Four legs carry the top plate of a robot pedestal, and this piece ties each pair of neighbours together at the top. The legs are 120 mm square mild steel tubes with 6 mm walls, at 460 mm centres, which leaves 340 mm between their faces. The top plate is 600 mm square and about 20 mm thick; it lies on the legs and should be held up between them as well.

When the arm runs into its end stop, the pedestal is twisted and each leg takes 3.8 kN sideways over its 340 mm height. The finished frame is painted. We need 1,200 a year.

The same 120 × 6 square tube as the legs does this job, sawn square to 340 mm. Its sides then line up with the legs' sides, so the seams run straight, and its upper face lies along the underside of the top plate and carries it between the legs.

At worst a leg hands over 3.8 kN × 0.34 m = 1.3 kN m. The tube's section modulus is about 96 cm³, so that is some 13 MPa. A lighter tube would carry it, but it would add a second size to the saw rack and step the seams.

Welded between two legs, the tube is closed at both ends. A 4 mm hole in one wall, 150 mm from an end, lets the heated air out while the last seam is made. S235 welds without preheating.

The model, in CadQuery:

```python
"""Rail."""

import cadquery as cq

LEG, LEG_WALL, LEG_R, LEG_PITCH = 120, 6, 8, 460

RAIL_L = LEG_PITCH - LEG

bore = (
    cq.Workplane("XY")
    .rect(LEG - 2 * LEG_WALL, LEG - 2 * LEG_WALL)
    .extrude(RAIL_L)
    .edges("|Z")
    .fillet(LEG_R - LEG_WALL)
)
vent = cq.Workplane("YZ", origin=(LEG / 2, 0, 150)).circle(4 / 2).extrude(-(LEG_WALL + 2))

tube = (
    cq.Workplane("XY")
    .rect(LEG, LEG)
    .extrude(RAIL_L)
    .edges("|Z")
    .fillet(LEG_R)
    .cut(bore)
    .cut(vent)
)

result = tube
```
